In a pair of locking pliers, a 4 mm thick strut turns on a 7 mm rivet midway between two handle walls that are 9.4 mm apart. Left free, it could slide sideways, and its stop lobe would miss the release lever. We want an identical piece on each side of the strut to keep it within about 0.2 mm of the middle while it still turns freely.

The datum is the rivet's axis. The handle is a round-bottomed channel. The middle of its floor is 9 mm away from the axis, but its walls are flat only to about 4.4 mm from the axis on that side, and then curve in on a 4.7 mm radius. There is no other limit nearby. The strut's 4 kN goes straight into the rivet, so these pieces see only light side forces, with some oil and damp. Two go into each tool: 100,000 a year.

With the strut in the middle, each side has (9.4 − 4) / 2 = 2.7 mm. A plain ring 2.5 mm thick takes up most of that. The whole stack is then 9 mm in a 9.4 mm gap, so the strut can move 0.2 mm either way and the handle still goes over it easily.

The hole is 7.2 mm, which slips over the rivet. The outside is 10 mm, and leaves a ring 1.4 mm wide. What limits it is the curve at the foot of the wall. At the ring's outer face, 4.5 mm from the middle, that curve is 4.4 + √(4.7² − 4.5²) = 5.8 mm from the axis, so the ring's 5 mm radius clears it by about 0.8 mm. Pushed right over, the ring's edge touches the curve some 0.04 mm before its face would meet the wall, which still leaves the strut free to turn. There is no room for a much larger ring.

There is hardly any load, so soft C10C is enough. At 100,000 a year the ring is cold formed from wire and pierced, which wastes less metal than turning it from bar. Zinc plating deals with the damp. Both faces are the same, so it can't be fitted the wrong way round.

The part in OpenSCAD (millimetres):

```openscad
// Spacer.

$fn = 96;

PLAY = 0.2;
TOGGLE_RIVET = 7;  // the rivet that the strut turns on
TOGGLE_HOLE = TOGGLE_RIVET + PLAY;
SPACER = 2.5;  // one each side of the eye keeps the lobe in line with the lever's nose
SPACER_D = 10;

translate([0, 0, -SPACER / 2])
    linear_extrude(SPACER)
        difference() {
            circle(d = SPACER_D);
            circle(d = TOGGLE_HOLE);
        }
```
